A sealing machine of up to 130 kg rolls on four swivel castors under a 1.5 mm sheet floor. We need the part inside the cabinet that each castor is bolted to. A castor must come off from below, with nobody holding nuts inside.

From the castor's swivel axis: the four M8 x 16 bolts stand at ±30 mm across the machine and ±40 mm front to back. They pass a 0.8 mm washer, the castor's 3 mm top plate (80 x 100 mm) and the floor. A 25 mm wide steel angle crosses the machine over the axis, and rests on top of your part to carry the load to the cabinet's sides.

Room on the floor: 41.8 mm to either side of the axis, 50.8 mm to front and back.

On an uneven hall floor two castors may carry everything, so reckon with 65 kg on one. The wheel trails its axis by 32 mm. We build 300 machines, which makes 1,200 of these a year.

Threads are what this part is for: the 1.5 mm floor would give an M8 bolt little more than one turn. An 8 mm plate gives 8 / 1.25 = 6.4 turns. Of the 16 mm bolt, 16 - 0.8 - 3 - 1.5 = 10.7 mm reaches the plate, so it fills the thread and stands 2.7 mm proud, clear of the angle.

The plate is laser-cut from S235, which welds well to floor and angle, then tapped. It is powder coated with the body, its threads plugged.

At 82 x 100 mm it backs the castor's top plate out to its edges, so the floor is clamped between two flat faces. At least 6 mm of steel is left outside each thread.

The middle carries no bolt, so a 48 x 58 mm window is cut there, which saves 0.17 kg a piece. It leaves 17 mm wide strips at both sides, and the angle rests on these and is welded to them.

CAD program (CadQuery, mm):

```python
"""Castor pad."""

import cadquery as cq

CASTOR_HOLES = [(x, y) for x in (-30, 30) for y in (-40, 40)]
PAD_W, PAD_L, PAD_T, PAD_WINDOW = 82, 100, 8, (48, 58)  # tapped pads over the castors

pad = (
    cq.Workplane("XY")
    .rect(PAD_W, PAD_L)
    .extrude(PAD_T)
    .edges("|Z")
    .fillet(3)
)
window = (
    cq.Workplane("XY")
    .rect(*PAD_WINDOW)
    .extrude(PAD_T)
    .edges("|Z")
    .fillet(PAD_T)
)
holes = cq.Workplane("XY").pushPoints(CASTOR_HOLES).circle(8 / 2).extrude(PAD_T)

result = pad.cut(window).cut(holes)
```
